- Job: the front end of a stepper motor. It bolts the motor to a machine, holds the front bearing and centres it in the stator.
- Datum: the mounting face and the shaft's axis; depths run rearward.
- Machine: 73 mm pilot bore, four M6 bolts on a 69.5 mm square with heads behind the flange, pad 86 mm square.
- Stator: front face at 16.5 mm, honed bore 47.14 mm. The rotor starts at 19.3 mm.
- Bearing: 42 mm across, from 3 to 15 mm, free to slide. A wave washer, 41.6 x 35 mm and 1.6 mm high, presses on its front.
- Four M4 screws on a 91 mm circle, 57.7 degrees from the centre plane and every 90 degrees, clamp the motor. Their heads are 7 mm across, 2.6 mm high, and must stay below the mounting face.
- Winding: eight coils at 45 degrees reach forward to 10.5 mm, and the rims of their insulation to 9.5 mm. Between the coils, posts at radius 37.2 mm reach to 4.1 mm.
- Load: 288 N across the bearing. Air gap only 0.07 mm.
- 5,000 a year; IP54.

The air gap decides this part: bearing and stator bore must share one axis. The bearing boss therefore runs on into the stator as a 47.13 mm spigot, 1.5 mm long, and spigot and 42.01 mm bearing seat are turned in one chucking.

At 5,000 a year a die pays for the ribbed inside, so the bell is die-cast in A380 with 3.5 mm walls and machined where it locates or takes screws. Eight ribs, 2.6 mm wide, tie the boss to the wall. They lie in line with the coils and stop at 8 mm, so the insulation clears them by 1.5 mm and the posts pass between them.

The flange is 8.4 mm thick. Behind it the corners are cut back to 28.6 mm from the centre planes, which gives the M6 heads room. The clamp screws sit in pockets 4 mm deep, so their heads lie 1.4 mm below the face. A cast pad keeps 2.4 mm of metal behind each pocket.

CAD program (FreeCAD, mm):

```python
"""Front bell."""

import math
import FreeCAD as App
import Part
from FreeCAD import Vector

SIDE = 85.85
RELIEF, RELIEF_R, EDGE_R = 28.6, 6.5, 4  # the corners are relieved for the mounting bolts
FRONT_L = 16.5
FLANGE_T, FLANGE_R = 8.4, 5.5
PILOT_D, PILOT_H, PILOT_EDGE = 73, 2, 0.3
MOUNT_PITCH, MOUNT_D = 69.5, 6.6
OPENING_D = 33.6
TIE_R, TIE_ANGLE = 45.5, 57.7
POCKET_W, POCKET_DEPTH = 9.2, 4
POCKET_WALL = 2.4  # between each pocket and the winding's room
STOCK, LEAD_IN = 0.6, 0.3  # machining stock and lead-in chamfers
OUT_DRAFT = 0.5  # draft on the bells' sides
IN_DRAFT, CAST_R = 2, 1  # inside draft and root radius
BELL_WALL, ROOM_R, TIE_BOSS_R, RIB_W = 3.5, 2.5, 4.4, 2.6
FRONT_FLOOR, FRONT_RIB_TOP = 2.5, 8
SPIGOT_L, SPIGOT_RELIEF = 1.5, 0.5  # each bearing boss centres in the stator bore
M4_CLEAR = 4.5
ROTOR_D = 47
AIR_GAP = 0.07
POLES = 8
BORE_D = ROTOR_D + 2 * AIR_GAP
SPIGOT_D = BORE_D - 0.01
BEARING_D = 42
BEARING_AT = 3
SEAT_D = BEARING_D + 0.01
WAVE_H = 1.6
FRONT_SEAT = BEARING_AT - WAVE_H
DIAGONAL = 45  # the flange's corners and the mounting holes lie on the diagonals
ORIGIN, UP = Vector(0, 0, 0), Vector(0, 0, 1)


def polar(radius, angle):
    return radius * math.cos(math.radians(angle)), radius * math.sin(math.radians(angle))


def four(radius, angle):
    return [polar(radius, angle + 90 * k) for k in range(4)]


def turned(point, angle):
    (x, y), (c, s) = point[:2], polar(1, angle)
    return (x * c - y * s, x * s + y * c, *point[2:])


def tan(angle):
    return math.tan(math.radians(angle))


TIES = four(TIE_R, TIE_ANGLE)
MOUNTS = four(MOUNT_PITCH / math.sqrt(2), DIAGONAL)


def joined(corners):
    """A closed wire through corners, each one point or the three points of an arc."""
    edges = []
    for i, corner in enumerate(corners):
        if len(corner) == 3:
            edges.append(Part.Arc(*corner).toShape())
        start, end = corner[-1], corners[(i + 1) % len(corners)][0]
        if start.distanceToPoint(end) > 1e-6:
            edges.append(Part.LineSegment(start, end).toShape())
    return Part.Wire(edges)


def half_section(*points):
    """A section to revolve about z, from (radius, z) or (radius, z, fillet)."""
    return Part.Face(rounded_outline(points)).rotated(ORIGIN, Vector(1, 0, 0), 90)


def rounded_outline(points):
    """A wire through (x, y) or (x, y, fillet)."""
    places = [Vector(p[0], p[1], 0) for p in points]
    corners = []
    for i, p in enumerate(places):
        if len(points[i]) < 3:
            corners.append([p])
            continue
        radius = points[i][2]
        back = (places[i - 1] - p).normalize()
        on = (places[(i + 1) % len(places)] - p).normalize()
        half = back.getAngle(on) / 2
        reach = radius / math.tan(half)
        middle = (back + on).normalize() * (radius / math.sin(half) - radius)
        corners.append([p + back * reach, p + middle, p + on * reach])
    return joined(corners)


def flange(inset):
    """The flange's section, set in by inset."""
    return rounded_outline([(x, y, FLANGE_R - inset) for x, y in four((SIDE - 2 * inset) / math.sqrt(2), DIAGONAL)])


def relieved(inset):
    """The body's section, a square with relieved corners, set in by inset."""
    side, arm = SIDE / 2 - inset, RELIEF - inset
    quarter = [(side, -arm, EDGE_R - inset), (side, arm, EDGE_R - inset), (arm, arm, RELIEF_R + inset)]
    return rounded_outline([turned(p, 90 * k) for k in range(4) for p in quarter])


def room(inset):
    """The room inside a wall of the body's section, with a screw boss blended into every second corner, set in by inset."""
    side, arm, blend_r = SIDE / 2 - BELL_WALL, RELIEF - BELL_WALL, 2 * CAST_R
    relief_r = RELIEF_R + BELL_WALL
    tie, relief = TIES[0], (RELIEF + RELIEF_R, RELIEF + RELIEF_R)
    # the blends touch the boss, and the relieved corner or the side
    reach, apart = TIE_BOSS_R + blend_r, math.dist(tie, relief)
    to_relief = math.degrees(math.atan2(relief[1] - tie[1], relief[0] - tie[0]))
    first = to_relief - math.degrees(math.acos((reach ** 2 + apart ** 2 - (relief_r + blend_r) ** 2) / (2 * reach * apart)))
    last = -180 - math.degrees(math.asin((side - blend_r - tie[1]) / reach))
    blend_1, blend_2 = [(tie[0] + x, tie[1] + y) for x, y in (polar(reach, first), polar(reach, last))]
    touch = math.degrees(math.atan2(blend_1[1] - relief[1], blend_1[0] - relief[0]))
    # centre, radius, start angle and end angle
    quarter = [
        ((side - ROOM_R, arm - ROOM_R), ROOM_R - inset, 0, 90),
        (relief, relief_r + inset, -90, touch),
        (blend_1, blend_r - inset, touch + 180, first + 180),
        (tie, TIE_BOSS_R + inset, first, last),
        (blend_2, blend_r - inset, last + 180, 90),
    ]
    corners = []
    for k in range(4):
        for centre, radius, start, end in quarter:
            x, y = turned(centre, 90 * k)
            corners.append([Vector(x, y, 0) + Vector(*polar(radius, a + 90 * k), 0) for a in (start, (start + end) / 2, end)])
    return joined(corners)


def drafted(section, start, end, angle):
    """A section drawn from z = start to z = end, with its sides leaning in by angle."""
    first = section(0).translated(Vector(0, 0, start))
    last = section(abs(end - start) * tan(angle)).translated(Vector(0, 0, end))
    return Part.makeLoft([first, last], True, True)


def edges_at(shape, z):
    """The edges centred at height z."""
    return [e for e in shape.Edges if abs(e.CenterOfMass.z - z) < 1e-3]


def new_edges(shape, *parts):
    """The edges of shape that lie on no edge of the parts it was made from."""
    old = Part.makeCompound([e for part in parts for e in part.Edges])
    found = []
    for e in shape.Edges:
        point = e.valueAt(0.6 * e.FirstParameter + 0.4 * e.LastParameter)
        if old.distToShape(Part.Vertex(point))[0] > 1e-4:
            found.append(e)
    return found


def bell_room(mouth, floor):
    """The cored room of a bell, from z = mouth to z = floor."""
    core = drafted(room, mouth, floor, IN_DRAFT)
    return core.makeFillet(CAST_R, edges_at(core, floor))


def front_bell_casting():
    tip, boss_r = FRONT_L + SPIGOT_L + STOCK, SPIGOT_D / 2 + STOCK
    root_r = boss_r + (tip - FRONT_FLOOR) * tan(IN_DRAFT)
    pad_r, pad_h = POCKET_W / 2 + POCKET_WALL, POCKET_DEPTH + POCKET_WALL - FRONT_FLOOR
    casting = drafted(flange, -STOCK, FLANGE_T, OUT_DRAFT)
    casting = casting.fuse(drafted(relieved, -STOCK, FRONT_L + STOCK, OUT_DRAFT)).removeSplitter()
    pilot = Part.makeCone(PILOT_D / 2 + STOCK - 0.1, PILOT_D / 2 + STOCK, PILOT_H - STOCK, Vector(0, 0, -PILOT_H))
    casting = casting.fuse(pilot).removeSplitter()

    # the room, with a pad behind each screw pocket
    core = bell_room(FRONT_L + STOCK, FRONT_FLOOR)
    pads = []
    for x, y in TIES:
        pad = Part.makeCone(pad_r + pad_h * tan(3 * IN_DRAFT), pad_r, pad_h, Vector(x, y, FRONT_FLOOR))
        pads.append(pad.makeFillet(CAST_R, edges_at(pad, FRONT_FLOOR + pad_h)))
    padded = core.cut(pads).removeSplitter()
    padded = padded.makeFillet(CAST_R / 2, new_edges(padded, core, *pads))
    casting = casting.cut(padded).removeSplitter()

    # bearing boss, tied to the wall by a rib under each pole
    boss = half_section((0, 0), (root_r + 2, 0), (root_r + 2, FRONT_FLOOR), (root_r, FRONT_FLOOR, CAST_R), (boss_r, tip), (0, tip))
    casting = casting.fuse(boss.revolve(ORIGIN, UP, 360)).removeSplitter()
    near, far, half = SEAT_D / 2, SIDE / 2 - 1, RIB_W / 2
    rib_h = FRONT_RIB_TOP - FRONT_FLOOR
    lean = rib_h * tan(2 * IN_DRAFT)
    rib = Part.makeWedge(near, 0, -half, lean - half, near + lean, far, rib_h, half, half - lean, far - lean)
    rib = rib.rotated(ORIGIN, Vector(1, 0, 0), 90).translated(Vector(0, 0, FRONT_FLOOR))
    ribs = [rib.rotated(ORIGIN, UP, k * 360 / POLES) for k in range(POLES)]
    ribbed = casting.fuse(ribs).removeSplitter()
    return ribbed.makeFillet(CAST_R / 2, new_edges(ribbed, casting, *ribs))


def open_side_cut(face, way, seat):
    """The half section of what is turned off a bell's open side: its face lies at z = face and looks along way, its bearing seat ends at z = seat."""
    tip, far = face + way * SPIGOT_L, face + way * (SPIGOT_L + 2 * STOCK)
    spigot, bore, out = SPIGOT_D / 2, SEAT_D / 2, SIDE
    return half_section((spigot - LEAD_IN, tip), (spigot, tip - way * LEAD_IN), (spigot, face - way * SPIGOT_RELIEF), (spigot + 2, face - way * SPIGOT_RELIEF),
                        (spigot + 2, face), (out, face), (out, far), (0, far), (0, seat), (bore, seat, 0.4), (bore, tip - way * 2 * LEAD_IN), (bore + 2 * LEAD_IN, tip))


bell = front_bell_casting()
bell = bell.cut(open_side_cut(FRONT_L, 1, FRONT_SEAT).revolve(ORIGIN, UP, 360))

# mounting face, pilot and shaft opening
pilot, opening = PILOT_D / 2, OPENING_D / 2
mounting_cut = half_section((pilot - PILOT_EDGE, -PILOT_H), (pilot, PILOT_EDGE - PILOT_H), (pilot, 0), (SIDE, 0), (SIDE, -PILOT_H))
bell = bell.cut(mounting_cut.revolve(ORIGIN, UP, 360))
opening_cut = half_section((0, -PILOT_H), (opening + LEAD_IN, -PILOT_H), (opening, LEAD_IN - PILOT_H), (opening, FRONT_SEAT), (0, FRONT_SEAT))
bell = bell.cut(opening_cut.revolve(ORIGIN, UP, 360)).removeSplitter()

# pockets for the tie screws' heads, open to the edge
half_w = POCKET_W / 2
outline = joined([
    [Vector(0, half_w, 0), Vector(-half_w, 0, 0), Vector(0, -half_w, 0)],
    [Vector(POCKET_W, -half_w, 0)],
    [Vector(POCKET_W, half_w, 0)],
])
pocket = Part.Face(outline).extrude(Vector(0, 0, POCKET_DEPTH))
pockets = [pocket.rotated(ORIGIN, UP, 90 * k + 90).translated(Vector(x, y, 0)) for k, (x, y) in enumerate(TIES)]
bell = bell.cut(pockets)
bell = bell.cut([Part.makeCylinder(M4_CLEAR / 2, FRONT_L, Vector(x, y, 0)) for x, y in TIES])
bell = bell.cut([Part.makeCylinder(MOUNT_D / 2, FLANGE_T, Vector(x, y, 0)) for x, y in MOUNTS])

result = bell.removeSplitter()
Part.show(result)
```
